- Moving arm of a motor's start switch: it carries about 5.3 A for a second or so at each start.
- Datum: shaft axis, and the face of a fixed board. Two 2 mm rivets hold the arm to the board 65 mm from the axis, 8 mm apart.
- A fixed contact stands 33 mm from the axis, its top 2.0 mm above the board. The arm carries a mating contact 1.2 mm high with a 2 mm shank.
- A sliding sleeve presses two 1.5 mm high buttons on the arm, 24 mm each side of the axis. Each is staked through the arm by a 2.5 mm peg. At rest the sleeve's face is 4.25 mm above the board. It then moves 6 mm away, and the contacts must part by 0.7 mm.
- About 3 N between closed contacts.
- A 40 mm bearing must pass through the arm at assembly.
- 20,000 a year.

The arm is conductor, hinge and spring at once, which points to phosphor bronze, blanked and bent from 0.55 mm strip.

It forks round the shaft, so the two buttons load the sleeve evenly. The fork's inside is 43 mm across, 1.5 mm a side clear of the bearing. From a 16 mm wide root the arm runs 10 mm wide to the fork, whose arms are 5 mm each.

Two 30° joggles set the heights. The arm lies flat on the board at the root, rises to 3.2 mm over the two contacts, and drops to 2.2 mm at the fork so that the buttons meet the sleeve. This is its shape when pressed shut; free, it stands open.

The first 2.8 mm of the sleeve's push closes the gap, and 1.9 mm more builds up 2.8 N at the contacts. The buttons then carry 1.5 N together. At the contact's hole that makes 1.5 × 33 = 50 N mm, or about 125 MPa, low for hard bronze that must bend at every start.

CAD program (OpenSCAD, mm):

```openscad
// Switch leaf.

$fn = 96;
eps = 0.01;

LEAF_T = 0.55;
LEAF_W = 10;
LEAF_ROOT = 65;
LEAF_KNEE = 58;
LEAF_WRIST = 29.5;
LEAF_SLOPE = 30;
LEAF_BEND = 1.5;
FORK_R = 24;
FORK_W = 5;
FORK_TIP = -4;
FORK_RISE = 2.2;  // from the board's face to the fork's underside
BUTTON_PEG = 1.25;
CONTACT_X = 33;
CONTACT_H = 1.2;
RIVET_HOLE = 2.1;
RIVET_PITCH = 8;
TAB_T = 0.8;
LEAF_RISE = TAB_T + 2 * CONTACT_H;

function unit(v) = v / norm(v);
function xy(c) = [c[0], c[1]];
function reversed(list) = [for (i = [len(list) - 1 : -1 : 0]) list[i]];

// The points of an arc of radius r that rounds corner p between a and b.
function rounded(a, p, b, r) =
    let (
        u = unit(a - p),
        v = unit(b - p),
        half = acos(u * v) / 2,
        centre = p + unit(u + v) * r / sin(half),
        start = p + u * r / tan(half) - centre,
        from = atan2(start[1], start[0]),
        sweep = sign(cross(p - a, b - p)) * (180 - 2 * half),
        steps = ceil(abs(sweep) / 360 * $fn)
    )
    [for (i = [0 : steps]) centre + r * [cos(from + sweep * i / steps), sin(from + sweep * i / steps)]];

// A face through corners [x, y]; a third number rounds that corner.
module outline(corners) {
    n = len(corners);
    polygon([
        for (i = [0 : n - 1])
            let (c = corners[i])
            each len(c) == 3
                ? rounded(xy(corners[(i + n - 1) % n]), xy(c), xy(corners[(i + 1) % n]), c[2])
                : [c]
    ]);
}

RIVET_HOLES = [[LEAF_ROOT, -RIVET_PITCH / 2], [LEAF_ROOT, RIVET_PITCH / 2], [CONTACT_X, 0]];

// The corners of a quarter of an octagon round the shaft.
function fork(r) = [[r, r * tan(22.5), 2], [r * tan(22.5), r, 2], [FORK_TIP, r, 2]];

HALF_PLAN = [
    each fork(FORK_R - FORK_W / 2),
    each reversed(fork(FORK_R + FORK_W / 2)),
    [FORK_R + FORK_W / 2, LEAF_W / 2, 0.5],
    [LEAF_ROOT - 4, LEAF_W / 2, 1],
    [LEAF_ROOT - 4, 8, 1],
    [LEAF_ROOT + 4, 8, 1]
];
LEAF_PLAN = [each HALF_PLAN, for (c = reversed(HALF_PLAN)) [c[0], -c[1], c[2]]];
RUN = 1 / tan(LEAF_SLOPE);
LEAF_BENDS = [
    [LEAF_KNEE, 0, 1],
    [LEAF_KNEE - LEAF_RISE * RUN, LEAF_RISE, -1],
    [LEAF_WRIST, LEAF_RISE, -1],
    [LEAF_WRIST - (LEAF_RISE - FORK_RISE) * RUN, FORK_RISE, 1]
];
BUTTONS = [[0, FORK_R], [0, -FORK_R]];
BUTTON_HOLE = 2 * BUTTON_PEG + 0.1;

shift = LEAF_T * tan(LEAF_SLOPE / 2);
under = [for (b = LEAF_BENDS) [b[0], b[1], LEAF_BEND + (b[2] > 0 ? LEAF_T : 0)]];
over = [
    for (b = reversed(LEAF_BENDS))
        [b[0] + sign(b[0] - CONTACT_X) * shift, b[1] + LEAF_T, LEAF_BEND + (b[2] < 0 ? LEAF_T : 0)]
];

// The bent strip, seen from the side; the plan trims its ends.
module side() {
    outline([
        [LEAF_ROOT + 4 + eps, 0],
        each under,
        [FORK_TIP - eps, FORK_RISE],
        [FORK_TIP - eps, FORK_RISE + LEAF_T],
        each over,
        [LEAF_ROOT + 4 + eps, LEAF_T]
    ]);
}

module leaf() {
    difference() {
        intersection() {
            rotate([90, 0, 0])
                linear_extrude(2 * (FORK_R + FORK_W), center = true)
                    side();
            translate([0, 0, -eps])
                linear_extrude(2 * LEAF_RISE)
                    outline(LEAF_PLAN);
        }
        for (p = RIVET_HOLES)
            translate([p[0], p[1], -1])
                cylinder(d = RIVET_HOLE, h = 2 * LEAF_RISE);
        for (p = BUTTONS)
            translate([p[0], p[1], -1])
                cylinder(d = BUTTON_HOLE, h = 2 * LEAF_RISE);
    }
}

leaf();
```
